A toy robot's ball-shaped head closes from front and back on the plane y = 0. We need the white face half. All positions are from the head's centre, face toward −y.

1. Rear half: four 2.2 × 8 screws from behind, at x ±13, z −18 (joint at y −12.5) and x ±14.5, z 14.5 (joint at y −14). Its rim has a step for a lip, 0.9 mm deep, from 0.8 mm inside the outer face.
2. Two glued eye lenses on axes 30° to each side and 1.5° up. Each is 19 mm across at 33 mm from the centre and widens inward at 33° a side for 2.4 mm.
3. Ear discs, 22.4 mm, on the x axis, with 25.4 mm flanges between x 32 and 33. Crown cap, 44 mm, on the z axis, with a 47.7 mm brim from z 20.1 to 21. This half traps half of each.
4. The body's neck ring, 21.9 mm bore with 0.4 mm chamfers, from z −32 to −30, holds the head.

The cap may be pressed down with 110 N. Indoor use; 100,000 pieces a year.

The face shows, so all fastening comes from behind. I mould it in ABS as half a ball of 33.5 mm radius with a 1.6 mm wall, drawn along y.

The eye seats decide whether that draw works. Their axes splay 30°, but their cones open inward at 33°, so even the tightest side keeps 3° to the draw and the cones themselves need no slides. The lenses go in from inside and can't be pushed out forward.

The two upper screw bosses stand close above the cones. Cones 4 mm deep would cut up to 0.7 mm into the roots of round bosses, and the rest of each boss would lock the steel in that notch. So the cones end 3.4 mm inside the rim's face, just through the wall, which still leaves an overlap of 0.3 mm. A flat along the underside of each upper boss, 0.4 mm deep, takes that away: the core leaves along y, and the screws stay where the rear half has them. The flat leaves 0.9 mm of plastic beside the pilot hole's mouth instead of 1.3 mm, so these two bosses are where I'd look for splits when the first heads are screwed together.

Ledges inside hold the cap's brim and the ear flanges against the skin, so they need no glue. Below, half a spigot of 21.6 mm with a 26 mm flange fits the neck ring. Its groove has 0.6 mm corners, so that a knock or a pull on the head doesn't start a crack there.

Four 4.4 mm bosses take the screws. Their pilot holes run 10 mm deep, nearly to the wall, to keep sink marks off the face. A lip 0.8 mm high aligns the seam. The mouth is a shallow slot, 8 × 1.2 mm.

CAD program (CadQuery, mm):

```python
"""Head front."""

import math
import cadquery as cq


def tan(degrees):
    return math.tan(math.radians(degrees))


def polar(radius, degrees):
    return radius * math.cos(math.radians(degrees)), radius * math.sin(math.radians(degrees))


WALL = 1.6  # shells
FINE = 0.6  # draft of ribs, posts and bores, degrees
SHUT = 3  # lean of windows and slots where the mould shuts steel on steel, degrees
ROOT_R = WALL / 4
PLAY = 0.15  # between mouldings that sit in each other
RUN = 0.25  # between mouldings that move on each other
SKIN, LIP, LIP_PLAY = 0.8, 0.8, 0.1  # stepped seams: the wall outside the step, the lip's height and its play
HEAD_Z, HEAD_R = 167, 33.5
CHEEK_X = 25  # where the ball runs into the ear cones
EAR_X, EAR_RIM_R, EAR_R = 35, 16.5, 11.2
EYE_SPLAY, EYE_RAISE = 30, 1.5  # degrees from straight ahead
EYE_R, EYE_RIM_R, EYE_OUT = 9.5, 11, 33  # lens; rim; the rim's face from the head's centre
CAP_R = 22
MOUTH_Z, MOUTH_W = -16.5, 8
CHIN_Z, CHIN_R, CHIN_SLOPE = 137.7, 14.5, 10  # where the chin's flat cone meets the neck; degrees
SPIGOT_R = 10.8
SPIGOT_Z = 133.1
FLANGE_R = 13
FLANGE_Z = 135
GROOVE_R = 0.6
PILOT = 1.8
BOSS_D = 4.4
SOCKET = 1.5
PILOT_L = 10
BOSS_FLAT = 12.6  # height of the flats under the two upper bosses, just above the eye seats
HEAD_SCREWS = [(hand * x, z, y) for x, z, y in ((13, -18, -12.5), (14.5, 14.5, -14)) for hand in (-1, 1)]  # x, z; y where tube and boss meet


def post(root, tip, d, draft=FINE):
    """A round post or bore, d across at its tip and wider toward its root."""
    way = cq.Vector(*tip) - cq.Vector(*root)
    cone = cq.Solid.makeCone(d / 2 + way.Length * tan(draft), d / 2, way.Length, cq.Vector(*root), way)
    return cq.Workplane(obj=cone)


def window(root, tip, d):
    """A round opening that the seam halves; its end is coned, for the mould to shut on."""
    way = cq.Vector(*tip) - cq.Vector(*root)
    profile = [(0, 0), (d / 2, 0), (d / 2, way.Length), (0, way.Length + d / 2 * tan(SHUT))]
    return turned(profile, cq.Plane(root, normal=way), start=0)


def drawn(plane, points):
    """A closed outline; three numbers give a point in the middle of an arc."""
    path, k = cq.Workplane(plane).moveTo(*points[0]), 1
    while k < len(points):
        if len(points[k]) == 3:
            path = path.threePointArc(points[k][:2], points[k + 1])
            k += 2
        else:
            path = path.lineTo(*points[k])
            k += 1
    return path.close()


def turned(points, base=cq.Plane.XY(), start=50):
    """A solid of revolution about the base plane's normal, from (radius, height) points."""
    c, s = polar(1, start)
    out = base.xDir * c + base.yDir * s
    plane = cq.Plane(base.origin, out, out.cross(base.zDir))
    return drawn(plane, points).revolve(360, (0, 0, 0), (0, 1, 0))


def via(radius, height):
    return radius, height, "arc"


def head_profile(wall=0):
    r, x, rim = HEAD_R - wall, EAR_X - wall, EAR_RIM_R - wall
    cheek = CHEEK_X * r / HEAD_R
    half = [(math.sqrt(r * r - cheek * cheek), cheek), (rim + 0.5, x - 1.6), via(rim - 0.2, x - 0.8), (rim - 1.2, x - 0.4), (0, x + 0.7)]
    return [*[(p[0], -p[1], *p[2:]) for p in half[::-1]], via(r, 0), *half]


def side_axis(hand):
    return cq.Plane((0, 0, 0), normal=(hand, 0, 0))


def head_form(wall=0):
    return turned(head_profile(wall), side_axis(1))


def seam_fill(by):
    """The head's outline in the plane of the seam, moved inward, as high as the lip."""
    profile = head_profile()
    under = [(p[1], -p[0], *p[2:]) for p in profile]
    over = [(p[1], p[0], *p[2:]) for p in profile[-2:0:-1]]
    return drawn("XZ", under + over).offset2D(-by).extrude(-LIP)


def lip(shell):
    """The lip of a stepped seam: it runs from the cap to the chin, and leaves room for the ears."""
    band = seam_fill(SKIN + LIP_PLAY).cut(seam_fill(WALL + 0.6 - LIP_PLAY))
    for centre, w, h in [((0, 0), 80, 2 * EAR_R + 4), ((0, -30), 36, 10), ((0, 28), 50, 14)]:
        band = band.cut(cq.Workplane("XZ").center(*centre).rect(w + 2 * RUN, h + 2 * RUN).extrude(-LIP))
    rim = [cq.Solid.extrudeLinear(face, cq.Vector(0, LIP, 0)) for face in shell.faces(">Y").vals()]
    return band.intersect(cq.Workplane(obj=cq.Compound.makeCompound(rim)))


def eye_axis(hand):
    across, ahead = polar(1, 90 - EYE_SPLAY)
    return cq.Plane((0, 0, 0), normal=(hand * across, -ahead, tan(EYE_RAISE)))


def eye_seat(levels, gap=0):
    """The lens sits in a cone that opens inward, steep enough for the core to leave it."""
    return [(EYE_R + gap + (EYE_OUT - h) * tan(EYE_SPLAY + 3), h) for h in levels]


def eye_hole(hand):
    low, high = eye_seat((EYE_OUT - 3.4, EYE_OUT + 1), 0.04)  # just through the wall, to stay clear of the upper bosses
    return turned([(0, low[1]), low, high, (0, high[1])], eye_axis(hand), 140)


def chin(radius, lift=0):
    """A point of the flat cone under the head."""
    return radius, CHIN_Z + (radius - CHIN_R) * tan(CHIN_SLOPE) + lift


def flange_top(radius, lift=0):
    return radius, FLANGE_Z - (radius - SPIGOT_R) * tan(4) + lift


def ledge_corner(edge):
    """Where the outer sides of the ledges for cap and ears meet the wall."""
    p = edge.positionAt(0.5)
    cap = abs(p.z - 20.1) < 0.1 and math.hypot(p.x, p.y) > 24
    ear = abs(abs(p.x) - 32.1) < 0.1 and math.hypot(p.y, p.z) > 15
    return cap or ear


def head_room():
    """The room in the head, less the ledges for neck, cap and ears."""
    room = (
        head_form(WALL)
        .cut(turned([(0, -36), chin(0, 2 - HEAD_Z), chin(21, 2 - HEAD_Z), (21, -36)]))  # the head's floor
        .cut(turned([(21.5, 18.6), (21.5, 19.7), (28, 20.4), (28, 17.8)]))  # ledge under the cap
    )
    for hand in (-1, 1):
        room = room.cut(turned([(11.5, 30.6), (11.5, 31.65), (20, 32.7), (20, 29.5)], side_axis(hand)))  # ledge behind the ear
    room = room.edges().filter(ledge_corner).fillet(ROOT_R)
    # For ears, cap and wires.
    for hand in (-1, 1):
        room = room.union(window((hand * 32, 0, 0), (hand * 37, 0, 0), 2 * (EAR_R + PLAY)))
    room = room.union(window((0, 0, 21), (0, 0, 35), 2 * (CAP_R + PLAY)))
    return room.union(window((0, 0, -24), (0, 0, -36), 2 * (SPIGOT_R - WALL)))


def spigot_corner(edge):
    p = edge.positionAt(0.5)
    return abs(math.hypot(p.x, p.y) - SPIGOT_R) < 0.01


def head_blank():
    """The ball with its flat chin and its spigot."""
    spigot = [(0, SPIGOT_Z), (SPIGOT_R - WALL - 1, SPIGOT_Z), (FLANGE_R, SPIGOT_Z + 0.2), flange_top(FLANGE_R), flange_top(SPIGOT_R), chin(SPIGOT_R, 1), chin(0, 3)]
    return (
        head_form()
        .cut(turned([chin(0, -HEAD_Z), chin(22, -HEAD_Z), (22, -36), (0, -36)]))
        .union(turned([(r, z - HEAD_Z) for r, z in spigot]))
        .edges("not %LINE").filter(spigot_corner).fillet(GROOVE_R)
    )


def lower_root(edge):
    """Where the two lower screws' bosses stand on the skin; the upper two bosses keep sharp roots."""
    p = edge.positionAt(0.5)
    return any(z < 0 and abs(math.hypot(p.x - x, p.z - z) - BOSS_D / 2) < 0.5 and p.y < y - 2 * SOCKET for x, z, y in HEAD_SCREWS)


shell = head_blank()
for hand in (-1, 1):
    shell = shell.union(turned([(0, 29.5), (EYE_RIM_R + 3, 29.5), (EYE_RIM_R + 0.2, EYE_OUT - 0.3), via(EYE_RIM_R - 0.2, EYE_OUT - 0.07), (EYE_RIM_R - 0.6, EYE_OUT), (0, EYE_OUT)], eye_axis(hand)))
shell = shell.intersect(cq.Workplane("XY").box(100, 100, 100).translate((0, -50, 0)))

room = head_room()
flat = cq.Plane((0, -25, BOSS_FLAT), (1, 0, 0), (0, -tan(FINE), 1))  # lets the core's eye cones pass under the upper bosses
above = cq.Workplane(flat).box(60, 60, 20, centered=(True, True, False))
for x, z, y in HEAD_SCREWS:
    boss = post((x, -32, z), (x, y, z), BOSS_D)
    room = room.cut(boss.intersect(above) if z > 0 else boss)
shell = shell.cut(room)
shell = shell.edges("not %LINE").filter(lower_root).fillet(ROOT_R)

for hand in (-1, 1):
    shell = shell.cut(eye_hole(hand))

skin = cq.Workplane("XY").sphere(HEAD_R - 0.4)
marks = (
    cq.Workplane("XZ", origin=(0, -20, 0))
    .rect(12, 0.8)  # the bridge between the eyes
    .pushPoints([(0, MOUTH_Z)])
    .slot2D(MOUTH_W, 1.2)
    .extrude(15)
)
shell = shell.cut(marks.cut(skin))

# The holes in which the screws form their threads, PILOT across at the mouth.
for x, z, y in HEAD_SCREWS:
    shell = shell.cut(post((x, y + 1, z), (x, y - PILOT_L, z), PILOT - 2 * PILOT_L * tan(FINE)))

shell = shell.union(lip(shell))

result = shell
```
